Cover for the electronics on a spraying drone, 300 a year. Datum: centre, at the cover's lower rim; y points aft.

- Floor plate to close against: sides 175.5 mm from the centre, corner edges 278 mm out on the diagonals. Foam 4.8 mm wide round its edge is to be squeezed by about a third.
- Four arms leave on the diagonals, 48 mm wide and up to 51 mm high.
- Camera at the nose: 106 mm wide, up to 49.5 mm high.
- An aerial bracket on each side at y = 120: 16 mm wide, 10.5 mm high with its lead.
- Upper plate inside, to be cleared: sides 173 mm from the centre, corner edges 275.5 mm out on the diagonals, top 53 mm up, screw heads 56 mm up.
- Electronics reach 84 mm at the centre and 77 mm at y = -122.
- Eight brackets inside, with M4 threads in their outer faces, 24 mm up: at x = ±144, y = ±206 and at x = ±178, y = ±30.
- On top: a 64 mm satellite receiver with a central lead and two M3 screws 32 mm apart.
- Rain, sun, spray drift; lifts off for service.

This is a large, light shell with hardly any load, at 300 a year. Vacuum-formed ABS suits that: one cheap tool and a 2 mm wall. Injection moulding would need a far dearer tool. Paint protects the ABS from sun.

- The skirt leans in by 3 degrees, so the shell leaves the tool.
- In plan it is 442 mm square over its corners and drawn in to 181 mm from the centre between the arms. It follows the floor plate, so the foam is squeezed evenly.
- Flat facets with folds between them stiffen the thin wall.
- The top is one flat face that carries the receiver. It falls from 124 mm near the nose to 94 mm at the rear, clears the electronics and sheds rain.
- Notches are routed afterwards: 50 x 52 mm for the arms, 108 x 50.5 mm for the camera and 20 x 12 mm for the aerials. That leaves room for sealing tape.
- The screw and lead holes are drilled in a jig.

The model, in FreeCAD:

```python
"""Canopy."""

import math
import FreeCAD as App
import Part
from FreeCAD import Vector


def tan(degrees):
    return math.tan(math.radians(degrees))


CLEAR = {3: 3.4, 4: 4.5, 5: 5.5}
X, Y, Z = Vector(1, 0, 0), Vector(0, 1, 0), Vector(0, 0, 1)
SIDES = (-1, 1)

ARM_Z = 694
ARM_ANGLES = {"front right": -45, "rear right": 45, "rear left": 135, "front left": 225}
CANOPY_Z = 666
CANOPY_WALL, CANOPY_BREAK = 2, 2
CANOPY_DRAFT = 3
CANOPY_SIDE = [(-180, -221, 61), (-55, -181, 68), (55, -181, 68), (180, -221, 61)]  # the rim's corners, and the skirt's height there
CROWN_FRONT = (66, -105, 124)
CROWN_REAR = (60, 92, 94)
ARM_NOTCH, ARM_NOTCH_R = (50, 52), 281
CAMERA_NOTCH = (108, 50.5)
AERIAL_NOTCH = (20, 12)
CANOPY_SCREW_Z = 24
NOSE_SCREW_X = 144
FLANK_SCREW_Y = 30
RECEIVER_Y = -18
RECEIVER_LEAD_D, RECEIVER_SCREW_X = 8, 16
PLATE_GAP = 46
LOWER_TOP = ARM_Z - PLATE_GAP / 2
AERIAL_AT = (231, 120)


def turned(v, axis, angle):
    return App.Rotation(axis, angle).multVec(v)


def facing(at, x):
    """An upright frame at a point, with its x axis along x."""
    return App.Placement(at, App.Rotation(x, Z.cross(x), Z, "ZXY"))


def rod(at, along, d, length):
    return Part.makeCylinder(d / 2, length, at, along)


def block(x0, x1, y0, y1, z0, z1):
    return Part.makeBox(x1 - x0, y1 - y0, z1 - z0, Vector(x0, y0, z0))


def faceted(faces):
    return Part.Solid(Part.Shell([Part.Face(Part.makePolygon(face + face[:1])) for face in faces]))


def flat(point):
    return Vector(point.x, point.y, 0)


def spot(frame, *point):
    return frame.multVec(Vector(*point))


def heading(frame, way):
    return frame.Rotation.multVec(way)


RIM = [turned(Vector(*p), Z, turn) for turn in range(0, 360, 90) for p in CANOPY_SIDE]


def rim(inset, k):
    """Corner k of the canopy's rim, moved in by inset."""
    a, b, c = (flat(RIM[i % len(RIM)]) for i in (k - 1, k, k + 1))
    m, n = Z.cross(b - a).normalize(), Z.cross(c - b).normalize()
    return b + (m + n) * (inset / (1 + m.dot(n)))


def skirt_seat(k, share):
    """Where a bracket stands on the lower plate, part of the way along face k of the skirt; x points inward and z leans with the skirt."""
    inset = CANOPY_WALL + (LOWER_TOP - CANOPY_Z) * tan(CANOPY_DRAFT)
    a, b = rim(inset, k), rim(inset, k + 1)
    lean = App.Placement(Vector(0, 0, 0), App.Rotation(Y, CANOPY_DRAFT))
    return facing(a + (b - a) * share + Z * LOWER_TOP, Z.cross(b - a).normalize()) * lean


NOSE_SHARE = (NOSE_SCREW_X - CANOPY_SIDE[2][0]) / (CANOPY_SIDE[3][0] - CANOPY_SIDE[2][0])
BRACKET_SEATS = [*(skirt_seat(k + i, share) for k in (0, 8) for i, share in ((0, 1 - NOSE_SHARE), (2, NOSE_SHARE))),
                 *(skirt_seat(k, 0.5 + s * FLANK_SCREW_Y / (2 * CANOPY_SIDE[2][0])) for k in (5, 13) for s in SIDES)]
SKIRT_SCREW_Z = CANOPY_Z + CANOPY_SCREW_Z - LOWER_TOP
CANOPY_HOLES = [rod(spot(seat, -CANOPY_WALL - 0.5, 0, SKIRT_SCREW_Z) - Z * CANOPY_Z, heading(seat, X), CLEAR[4], CANOPY_WALL + 1)
                for seat in BRACKET_SEATS]
CROWN_SLOPE = math.degrees(math.atan2(CROWN_FRONT[2] - CROWN_REAR[2], CROWN_REAR[1] - CROWN_FRONT[1]))
RECEIVER = App.Placement(Vector(0, RECEIVER_Y, CROWN_FRONT[2] - (RECEIVER_Y - CROWN_FRONT[1]) * tan(CROWN_SLOPE)),
                         App.Rotation(X, -CROWN_SLOPE))
DOWN = heading(RECEIVER, Vector(0, 0, -1))
CANOPY_HOLES.append(rod(spot(RECEIVER, 0, 0, 0.5), DOWN, RECEIVER_LEAD_D, CANOPY_WALL + 1))
CANOPY_HOLES += [rod(spot(RECEIVER, s * RECEIVER_SCREW_X, 0, 0.5), DOWN, CLEAR[3], CANOPY_WALL + 1) for s in SIDES]


def canopy_body(wall=0, below=0):
    """The faceted outside, or what lies a wall inside it. The brow's edge is broken; the skirt runs on below the rim."""
    def ring(inset, drop):
        return [rim(inset + (p.z - drop) * tan(CANOPY_DRAFT), k) + Z * (p.z - drop) for k, p in enumerate(RIM)]

    foot = [rim(wall - below * tan(CANOPY_DRAFT), k) - Z * below for k in range(len(RIM))]
    eave, brow = ring(wall, CANOPY_BREAK + 0.3 * wall), ring(CANOPY_BREAK + 0.65 * wall, 0.85 * wall - 1)
    crown = [Vector(s * x, y, z) + turned(Vector(-s * 0.15, back, -1), X, -CROWN_SLOPE) * wall
             for (x, y, z), s, back in ((CROWN_FRONT, -1, 0.45), (CROWN_FRONT, 1, 0.45), (CROWN_REAR, 1, -0.1), (CROWN_REAR, -1, -0.1))]
    faces = [foot[::-1], crown]
    for k in range(len(RIM)):
        faces += [[foot[k - 1], foot[k], eave[k], eave[k - 1]], [eave[k - 1], eave[k], brow[k]], [eave[k - 1], brow[k], brow[k - 1]]]
    for side in range(4):
        a, b = crown[side], crown[(side + 1) % 4]
        p = [brow[(4 * side + i) % len(RIM)] for i in range(5)]
        middle = {1: [[p[1], p[2], a], [p[2], b, a]], 3: [[p[1], p[2], b], [p[1], b, a]]}.get(side, [[p[1], p[2], b, a]])
        faces += [[p[0], p[1], a], *middle, [p[2], p[3], b], [p[3], p[4], b]]
    return faceted(faces)


CANOPY_NOTCHES = [*((turned(Vector(ARM_NOTCH_R, 0, 0), Z, a), turned(X, Z, a), *ARM_NOTCH) for a in ARM_ANGLES.values()),
                  (Vector(0, CANOPY_SIDE[1][1] + 2, 0), Vector(0, -1, 0), *CAMERA_NOTCH),
                  *((Vector(s * (AERIAL_AT[0] - 30), AERIAL_AT[1], 0), Vector(s, 0, 0), *AERIAL_NOTCH) for s in SIDES)]

canopy = canopy_body().cut(canopy_body(CANOPY_WALL, below=1))
for at, way, width, height in CANOPY_NOTCHES:
    notch = block(-10, 10, -width / 2, width / 2, -1, height)
    canopy = canopy.cut(notch.transformed(facing(at, way).toMatrix()))
for hole in CANOPY_HOLES:
    canopy = canopy.cut(hole)

result = canopy.removeSplitter()
Part.show(result)
```
